This post holds the satellite antenna, which also contains the compass, above one arm of a spraying drone. Heights count from the top face of the clamp on the arm. The clamp has an upright M5 threaded hole, 8 mm deep. The antenna's seat must be 64 mm up; its foot is 14 mm across with an M5 threaded hole, 8 deep.

The antenna weighs 45 g and its middle lies 13 mm above the seat. At assembly it must be turned to face the nose, whatever the thread's start, and then stay there under rotor vibration. Nothing magnetic is allowed near it. People will catch it with a sleeve or a hand: allow 20 N sideways at the antenna's middle. It stands outdoors in pesticide spray. We build 200 drones a year, with one post each.

The compass rules out steel, and the knock decides the alloy. The post is a turned 8 mm bar, 57 mm long between shoulders, with an M5 stud at each end. Its weakest section is the 3.8 mm thread relief under the lower shoulder, 71.5 mm below the antenna's middle. There 20 N gives 1,430 N mm on 5.4 mm³, or 265 MPa. 6061 yields at about 240 MPa; 7075-T6 holds with a good margin.

The upper stud is 7 mm long and locks the antenna against its shoulder. The lower one is 14 mm: 7 in the clamp, and 7 above it for a 4.7 mm jam nut. The clamp's hole is 1 mm deeper than the stud reaches, more than one 0.8 mm pitch. So the post can turn through a full circle to aim the compass before the nut locks it.

CAD program (CadQuery, mm):

```python
"""Mast. The antenna is locked on its head. It is turned in the clamp until the compass faces the nose, and the jam nut keeps it so.
z = 0 is the lower shoulder, 7 above the clamp's top face; MAST_FOOT (that face) and MAST_TOP (the antenna's seat) count from the arm's axis."""

import cadquery as cq

MAST_D = 8
MAST_FOOT = 33
MAST_TOP = 97
MAST_THREAD = 7
MAST_STUD = 14


def turned(points):
    """A solid of revolution from its (radius, length) corners."""
    return cq.Workplane("XZ").polyline(points).close().revolve(360, (0, 0, 0), (0, 1, 0))


MAST_SHOULDER = MAST_FOOT + MAST_STUD - MAST_THREAD
MAST_L = MAST_TOP - MAST_SHOULDER


def mast_end(length):
    """An M5 stud with its relief."""
    return [(1.8, length), (2.5, length - 0.7), (2.5, 1.5), (1.9, 1.5), (1.9, 0), (MAST_D / 2, 0)]


mast = turned(
    [
        (0, -MAST_STUD),
        *[(r, -z) for r, z in mast_end(MAST_STUD)],
        *[(r, MAST_L + z) for r, z in reversed(mast_end(MAST_THREAD))],
        (0, MAST_L + MAST_THREAD),
    ]
)

result = mast
```
